- Passes a finger's push through the roof of a small camera drone to a switch on the circuit board.
- Heights are from the ground, on the switch's axis.
- Switch: round plunger 3.5 mm in diameter, top at z 42.0. It moves 0.25 mm at 1.6 N.
- Roof: a 9.5 mm hole whose guide begins at z 44.7. The outer skin is at about z 47.5.
- The button must not drop out when the drone is upside down, nor stand above the roof.
- It goes onto the switch before the roof is fitted from above.
- Dry outdoor use, 5 to 35 °C; 60,000 a year.

Two things hold this button: the plunger below and the roof's guide around it. Moulded polycarbonate is tough enough for a small press fit.

The cap is 9.0 mm across, so it has 0.25 mm of clearance all round in the hole. Its top is at z 47.1, slightly below the skin, where it is harder to press by accident.

Inside, a cross of 1 mm ribs is bored to 3.46 mm and grips the plunger over 1.4 mm of its height, above a 0.4 mm lead-in. The bore ends at z 42.0, so the push goes straight into the plunger's top.

A 10.8 mm flange, wider than the hole, sits 0.5 mm below the guide. The button can therefore rise only 0.5 mm, less than its 1.4 mm of grip, and cannot come off once the roof is on. The hollow skirt keeps the side wall near 1 mm, and the mould parts under the flange.

CAD program (FreeCAD, mm):

```python
"""Power button."""

import math
import FreeCAD as App
import Part
from FreeCAD import Vector

DRAFT = math.tan(math.radians(0.7))
BUTTON_R = 4.5
BUTTON_TOP = 47.1
BUTTON_SEAT = 44.2
BUTTON_FLANGE_R = 5.4
BUTTON_GRIP = 1.8
PLUNGER_D = 3.5
PRESS = 0.04
BOARD_Z = 34
BOARD_T = 1.0
BOARD_TOP = BOARD_Z + BOARD_T
SWITCH_H = 7


def oblong(x0, x1, y0, y1, z):
    return Part.makePolygon([Vector(x0, y0, z), Vector(x1, y0, z), Vector(x1, y1, z), Vector(x0, y1, z), Vector(x0, y0, z)])


def rib(x0, x1, y0, y1, tip, root, draft=DRAFT):
    """An outline that is true at height tip and grows by the draft toward height root."""
    grow = abs(root - tip) * draft
    return Part.makeLoft([oblong(x0, x1, y0, y1, tip), oblong(x0 - grow, x1 + grow, y0 - grow, y1 + grow, root)], True, True)


def turned(*profile):
    """An upright round body through (radius, height) points."""
    rim = [(0, profile[0][1]), *profile, (0, profile[-1][1]), (0, profile[0][1])]
    face = Part.Face(Part.makePolygon([Vector(r, 0, z) for r, z in rim]))
    return face.revolve(Vector(0, 0, 0), Vector(0, 0, 1), 360)


plunger, roof_z = BOARD_TOP + SWITCH_H, BUTTON_TOP - 1.6
grip, mouth = (PLUNGER_D - PRESS) / 2, plunger - BUTTON_GRIP
button = turned((BUTTON_R - 1.2, roof_z), (BUTTON_R - 1.05, mouth), (BUTTON_R - 0.05, mouth), (BUTTON_R, BUTTON_SEAT - 1.1),
                (BUTTON_FLANGE_R, BUTTON_SEAT - 1.1), (BUTTON_FLANGE_R, BUTTON_SEAT), (BUTTON_R, BUTTON_SEAT), (BUTTON_R - 0.05, BUTTON_TOP - 0.3),
                (BUTTON_R - 1, BUTTON_TOP - 0.3), (BUTTON_R - 1.3, BUTTON_TOP))
ribs = []
for angle in (0, 90):  # a cross of ribs grips the switch's plunger
    bar = rib(0.8 - BUTTON_R, BUTTON_R - 0.8, -0.5, 0.5, mouth, roof_z + 0.3)
    ribs.append(bar.rotated(Vector(0, 0, 0), Vector(0, 0, 1), angle))
button = button.multiFuse(ribs).removeSplitter()
# turned by 45 degrees to keep the seam of the bore clear of the ribs
bore = turned((grip + 0.3, mouth), (grip, mouth + 0.4), (grip, plunger)).rotated(Vector(0, 0, 0), Vector(0, 0, 1), 45)
button = button.cut(bore).removeSplitter()

result = button
Part.show(result)
```
